Between the body of a window cleaning robot and its floating pad carrier, a suction of 2.8 kPa has to be sealed in all round while the carrier moves. Heights are in mm from the glass and lengths from the robot's centre: the body has a downward-open channel, 2.6 wide, from 10.5 up to 12.5, whose middle line is a rectangle reaching 101 in x and 61.5 in y with corners of 18, and the carrier's flat top works at 7.8 but travels down to 5.8 and up to 8.8, with raised collars from y = 69.9 outward. The seal must hardly hinder the carrier, meets damp air and detergent, is fitted by hand after the body is closed, and 50,000 are made a year.

A foam ring would push harder the more it is squeezed, and the carrier moves 3 mm. I use a lip that the suction itself presses on, moulded in silicone, which stays soft and stands detergent.

The lip points outward and down from the channel, so outside air lies on its upper face and pushes it onto the carrier. Free, its tip is at 7.4 mm, 0.4 mm below the carrier's working height, so it touches as soon as the robot is pressed on the glass, before there is any suction. It reaches 8 mm out from the channel's middle line, to y = 69.5, just inside the collars. Over that length it thins from about 1 mm to 0.5 mm at the tip and bends easily. At 2.8 kPa it carries about 12 N, of which roughly half lands on the carrier.

The bead is 3.2 mm wide in a 2.6 mm channel. That squeeze seals and holds it, so it is pushed in by thumb, and chamfered upper edges start it.

The part in FreeCAD (millimetres):

```python
"""Skirt. A bead that is squeezed in the chassis's channel, and a long thin lip that the vacuum keeps on the carrier over its whole stroke."""

import FreeCAD as App
import Part
from FreeCAD import Vector

FLOOR_Z = 12.5
SKIRT_HALF, SKIRT_R, BEAD_W, CHANNEL_Z = (101, 61.5), 18, 2.6, 10.5
BEAD_SQUEEZE, SKIRT_LIP, SKIRT_PRELOAD = 0.6, 8, 0.4
CARRIER_TOP = 7.8


def polygon(*points):
    return Part.Face(Part.makePolygon([*points, points[0]]))


bead, root_z, tip_z = (BEAD_W + BEAD_SQUEEZE) / 2, CHANNEL_Z - 0.2, CARRIER_TOP - SKIRT_PRELOAD
section = [(-bead, FLOOR_Z - 0.7), (0.7 - bead, FLOOR_Z), (bead - 0.7, FLOOR_Z), (bead, FLOOR_Z - 0.7), (bead, root_z),
           (SKIRT_LIP, tip_z + 0.5), (SKIRT_LIP, tip_z), (SKIRT_LIP - 0.8, tip_z), (-bead, root_z - 0.2)]
profile = polygon(*[Vector(r, 0, z) for r, z in section])

# Four straight sides, each with the corner that follows it
up = Vector(0, 0, 1)
pieces = []
for i in range(4):
    x, y = SKIRT_HALF if i % 2 == 0 else SKIRT_HALF[::-1]
    straight = y - SKIRT_R
    side = profile.translated(Vector(x, -straight, 0)).extrude(Vector(0, 2 * straight, 0))
    corner = profile.translated(Vector(x, straight, 0)).revolve(Vector(x - SKIRT_R, straight, 0), up, 90)
    pieces += [piece.rotated(Vector(0, 0, 0), up, 90 * i) for piece in (side, corner)]
skirt = pieces[0].multiFuse(pieces[1:]).removeSplitter()

result = skirt
Part.show(result)
```
